Job: carry a ball-throwing head on a column, swing it sideways and let it tilt. 8,000 a year.

Datum: vertical swing axis at ball-path height; y rearward, mm.
- Column: 5.2 holes on the axis in lugs starting at z +27.5 (4.5 thick) and z -27 (6 thick). Front face at y +5, 47 wide, with a 42.6 ball opening and, above it, a slot 22 wide up to z 27.5. Swing 20° each way; a hand may force it to 23.
- Drive: a wire spring with a 5.1 bore, its coil 12.3 behind the axis, and two legs that must grip this part. Bracket above at z 36.8.
- Tilting tube: axis at y -23, ±30°. Faces at x -26.9 (5 mm shoulder screw) and x +25.7 (M4 knob). On the right, ahead of the axis, seven V-grooves, 1 deep in a face at x +27, 10° apart, at radius 11 to 14.5. Slots above and below, 3.4 wide, can serve as tilt stops.
- Knob loose, it must hold 0.24 N m of head weight.
- Balls of 40 mm must cross the gap to the tube.
- Worst load: 40 N down, 125 ahead of the swing axis.

One part must be a rigid frame and also a spring that clicks, which points to polycarbonate: tough, and happy to flex repeatedly by a small amount. Moulding makes pins, cheeks and drive arm together.

Two 5 mm pins carry the swing. The worst load puts 40 x 125 / 60 = 83 N on each; at up to 3 mm from the root that bends the pin to about 20 MPa.

The cheeks are 3 mm thick and free of the top and bottom plates at the front. The right one can therefore spring outward as its ridge climbs from groove to groove. A land inside it meets the tube's face when the knob is tight. If the single ridge took the whole tilting load, 4.1 N m, it would see about 92 MPa, above yield; the knob's friction must share it, and this needs a test.

Two 3 mm tongues bridge the gap for the balls and stop the tilt. The back is mitred to clear the column while swinging. A rear arm carries a post for the coil, and a nose with a fin for the legs.

CAD program (FreeCAD, mm):

```python
"""Yoke."""

import math
import FreeCAD as App
import Part
from FreeCAD import Vector

DUCT = 43  # clear width of the ball ducts
DRAFT = 0.6
BORE_Z = 243
PIVOT_D = 5
LUG_T = 4.5
LOW_LUG_T = 6
TILLER_HALF = 7
TILLER_T = 2
TILLER_NOSE = 19.5
TILLER_FIN = 2
FORK_Y = 12.3
FORK_WIRE = 1
FORK_COIL = 6.1
BRACKET_T = 1.2
BRACKET_Z = 281
YOKE_H, YOKE_T, CHEEK_X, PIVOT_BOSS, KNOB_BOSS, YOKE_BACK, TILT_Y = 27, 3, 27, 1.5, 2, -5, -23
PLATE_Y, MITRE_X = -15, 24.6  # the mitred back meets the column top at 23.5 degrees of sweep
COLLAR_TIP_X = 10  # the halves of the yoke's collar end blunt here
TILT = 30
SECTOR_R0, SECTOR_R1, TOOTH_H, TOOTH_FLANK = 11, 14.5, 1, 50  # toothed sector on the tube, and the ridge of the cheek that lies in it
BRIDGE_W, BRIDGE_Y, BRIDGE_Z = 3, 2, 21.9  # two tongues carry the balls across the tilt joint; their tips, from the tilt axis
UPRIGHT = App.Placement()
ACROSS_X = App.Placement(Vector(), App.Rotation(Vector(1, 1, 1), 120))  # outlines in (y, z), heights along +x
ACROSS_Y = App.Placement(Vector(), App.Rotation(Vector(1, 0, 0), 90))  # outlines in (x, z), heights along -y


def lean(height, draft=DRAFT):
    return height * math.tan(math.radians(draft))


def polygon(corners, z):
    points = [Vector(x, y, z) for x, y in corners]
    return Part.makePolygon(points + points[:1])


def round_rim(solid, z, radius):
    return solid.makeFillet(radius, [e for e in solid.Edges if abs(e.CenterOfMass.z - z) < 1e-6])


def prism(corners, start, end, plane=UPRIGHT):
    """The closed outline at height start, drawn straight to end."""
    solid = Part.Face(polygon(corners, start)).extrude(Vector(0, 0, end - start))
    return solid.transformed(plane.toMatrix())


def block(x0, x1, y0, y1, start, end, draft=0, plane=UPRIGHT, edge=0):
    """A rectangle at height start, drawn to end. It narrows by the draft; edge rounds its far rim."""
    d = lean(abs(end - start), draft)
    near = polygon([(x0, y0), (x1, y0), (x1, y1), (x0, y1)], start)
    far = polygon([(x0 + d, y0 + d), (x1 - d, y0 + d), (x1 - d, y1 - d), (x0 + d, y1 - d)], end)
    solid = Part.makeLoft([near, far], True, True)
    if edge:
        solid = round_rim(solid, end, edge)
    return solid.transformed(plane.toMatrix())


def rod(d, x, y, start, end, draft=0, plane=UPRIGHT, edge=0):
    """A disc at height start, drawn to end. It narrows by the draft; edge rounds its far rim."""
    height, base = abs(end - start), Vector(x, y, min(start, end))
    if draft:
        radii = [d / 2, d / 2 - lean(height, draft)]
        if end < start:
            radii.reverse()
        solid = Part.makeCone(radii[0], radii[1], height, base)
    else:
        solid = Part.makeCylinder(d / 2, height, base)
    if edge:
        solid = round_rim(solid, end, edge)
    return solid.transformed(plane.toMatrix())


CHEEK_OUT = CHEEK_X + YOKE_T
PAD_D = 10
CLAMP_X, CLAMP_GAP = 25.7, 0.1  # the tube's right pad, and its gap to the cheek's land, which the lock knob closes
MITRE = [(MITRE_X, YOKE_BACK), (4, 2.7), (-4, 2.7), (-MITRE_X, YOKE_BACK)]
TILLER_Z = YOKE_H - YOKE_T + 0.1 + TILLER_T
FORK_DROP_Y = TILLER_NOSE - TILLER_FIN


def cheek_hole(side):
    """Right: lock knob. Left: shoulder screw."""
    return rod(4.3 if side > 0 else 5.2, TILT_Y, 0, 0, side * 2 * CHEEK_X, plane=ACROSS_X)


def tooth(y0, y1):
    """The V that the cheek's ridge and the sector's grooves share, along y."""
    half = lean(2 * TOOTH_H, 90 - TOOTH_FLANK)
    return prism([(CHEEK_X - TOOTH_H, 0), (CHEEK_X + TOOTH_H, -half), (CHEEK_X + TOOTH_H, half)], -y0, -y1, ACROSS_Y)


back, plate, front = YOKE_BACK - 2.5, YOKE_H - YOKE_T, TILT_Y - SECTOR_R1
wide, inside = (-CHEEK_OUT - 2, CHEEK_OUT + 2, -YOKE_H, YOKE_H), CHEEK_X - lean(back - TILT_Y)
cheeks = prism([(5, -YOKE_H), (5, YOKE_H), (TILT_Y, YOKE_H), (TILT_Y - 10.5, 0), (TILT_Y, -YOKE_H)], -CHEEK_OUT, CHEEK_OUT, ACROSS_X)
cheeks = cheeks.fuse(rod(2 * SECTOR_R1, TILT_Y, 0, -CHEEK_OUT, CHEEK_OUT, plane=ACROSS_X)).removeSplitter()

yoke = block(*wide, 0, 1 - front, DRAFT, ACROSS_Y).fuse(block(*wide, 0, -4, DRAFT, ACROSS_Y))
yoke = yoke.common(prism([(-CHEEK_OUT, front - 1), (CHEEK_OUT, front - 1), (CHEEK_OUT, YOKE_BACK), *MITRE, (-CHEEK_OUT, YOKE_BACK)], -YOKE_H, YOKE_H))
yoke = yoke.common(cheeks).removeSplitter()
yoke = yoke.cut(block(-inside, inside, -plate, plate, -back, 1 - front, -DRAFT, ACROSS_Y))  # room for the tube
yoke = yoke.cut(block(-inside, inside, -2 * YOKE_H, 2 * YOKE_H, -back, 1 - front, -DRAFT, ACROSS_Y)
                .common(block(-DUCT, DUCT, 2 * TILT_Y, PLATE_Y, -DUCT, DUCT)))
yoke = yoke.cut(block(-DUCT, DUCT, -plate, plate, -YOKE_BACK, -4, -DRAFT, ACROSS_Y))

# collar, mitred for the sweep
collar = rod(DUCT + 4.4, 0, 0, -YOKE_BACK, -4, DRAFT, ACROSS_Y).rotated(Vector(0, 0, 0), Vector(0, 1, 0), 90)
collar = collar.common(block(-DUCT, DUCT, -20, 20, -YOKE_BACK, -4, DRAFT, ACROSS_Y))
collar = collar.common(prism(MITRE, -YOKE_H, YOKE_H))
yoke = yoke.fuse(collar).removeSplitter()
yoke = yoke.cut(block(-COLLAR_TIP_X, COLLAR_TIP_X, -DUCT / 2, DUCT / 2, -YOKE_BACK, -4, -DRAFT, ACROSS_Y))

land = CLAMP_X + CLAMP_GAP - lean(back - TILT_Y)
yoke = yoke.fuse(block(land, CHEEK_OUT - 1, -PAD_D / 2, PAD_D / 2, -back, PAD_D / 2 - TILT_Y, DRAFT, ACROSS_Y, edge=0.3))  # the knob clamps this land on the tube's pad and insert
# The right cheek is a spring: with the knob loose, its ridge clicks over the tube's teeth and holds the head; the knob locks it in
ridge = tooth(TILT_Y, front - 1).rotated(Vector(CHEEK_X - TOOTH_H, TILT_Y - SECTOR_R0, 0), Vector(0, 0, 1), 0.8)
yoke = yoke.fuse(ridge.common(cheeks)).removeSplitter()

for side, length in ((-1, LOW_LUG_T), (1, LUG_T)):
    tip, edge = TILT_Y + BRIDGE_Y, YOKE_H - 1
    tongue = prism([(back, side * (DUCT / 2 + 0.1)), (tip, side * BRIDGE_Z), (tip + lean(edge - BRIDGE_Z, TILT), side * edge), (back, side * (edge + 0.2))], -BRIDGE_W, BRIDGE_W, ACROSS_X)
    tongue = tongue.common(block(-BRIDGE_W / 2, BRIDGE_W / 2, -DUCT, DUCT, -back, -TILT_Y, DRAFT, ACROSS_Y))
    yoke = yoke.fuse(tongue)  # tongue; its tip is the tilt stop
    yoke = yoke.fuse(rod(PIVOT_D, 0, 0, side * (YOKE_H - 1), side * (YOKE_H + length + 0.5), edge=1))
    face, proud = side * CHEEK_OUT, side * (CHEEK_OUT + (KNOB_BOSS if side > 0 else PIVOT_BOSS))
    yoke = yoke.fuse(rod(13, TILT_Y, 0, face, proud, DRAFT, ACROSS_X))  # pivot boss

    # scallops and ribs
    top = face + side * 0.8
    ribs = rod(2 * 15.5, TILT_Y, 0, face, top).cut(rod(2 * 14.2, TILT_Y, 0, face, top))
    ribs = ribs.fuse(rod(2 * 8, TILT_Y, 0, face, top)).rotated(Vector(TILT_Y, 0, 0), Vector(0, 0, 1), 180)
    for angle in range(-60, 61, 20):
        a = math.radians(angle)
        ribs = ribs.cut(rod(2 * 1.2, TILT_Y + 8.4 * math.cos(a), 8.4 * math.sin(a), face, top))
    ribs = ribs.cut(block(TILT_Y - 20, TILT_Y - 2, -YOKE_H, YOKE_H, face, top))
    for y0, height in ((TILT_Y + 2, YOKE_H - 2), (TILT_Y + 9, 12)):
        for z in (-height, height):
            ribs = ribs.fuse(block(y0, YOKE_BACK, z - 0.6, z + 0.6, face, top))
    ribs = ribs.fuse(block(YOKE_BACK - 1.2, YOKE_BACK, 1.4 - YOKE_H, YOKE_H - 1.4, face, top)).removeSplitter()
    yoke = yoke.fuse(ribs.transformed(ACROSS_X.toMatrix())).removeSplitter()

nose, nose_top, post_top = (FORK_COIL - FORK_WIRE) / 2 + 0.04, TILLER_Z + FORK_WIRE + 0.3, BRACKET_Z - BRACKET_T - BORE_Z - 0.6
# tiller, with the post and the nose of the sweep spring
tiller = prism([(-TILLER_HALF, 0), (TILLER_HALF, 0), (nose + 1.5, TILLER_NOSE), (-nose - 1.5, TILLER_NOSE)], plate, TILLER_Z)
tiller = tiller.makeFillet(1, [e for e in tiller.Edges if e.CenterOfMass.y > TILLER_NOSE - 0.01 and e.BoundBox.ZLength > 1])
tiller = tiller.common(block(-DUCT, DUCT, plate + 0.05, DUCT, 0, -DUCT, 0.5, ACROSS_Y))
yoke = yoke.fuse(tiller)
yoke = yoke.fuse(rod(FORK_COIL - FORK_WIRE - 0.2, 0, FORK_Y, TILLER_Z, post_top, 0.5, edge=0.6))
yoke = yoke.fuse(block(-nose, nose, FORK_DROP_Y - TILLER_FIN / 2, TILLER_NOSE, TILLER_Z, nose_top))
yoke = yoke.fuse(block(-nose, nose, FORK_DROP_Y - TILLER_FIN / 2, FORK_DROP_Y + TILLER_FIN / 2, nose_top, post_top, 0.5, edge=0.6))  # fin on the nose: the spring's stepped leg lies against it, and can't roll
yoke = yoke.removeSplitter()
yoke = yoke.cut(rod(DUCT, 0, 0, -back, -5, -DRAFT, ACROSS_Y))
for side in (-1, 1):
    yoke = yoke.cut(cheek_hole(side))

result = yoke.removeSplitter()
Part.show(result)
```
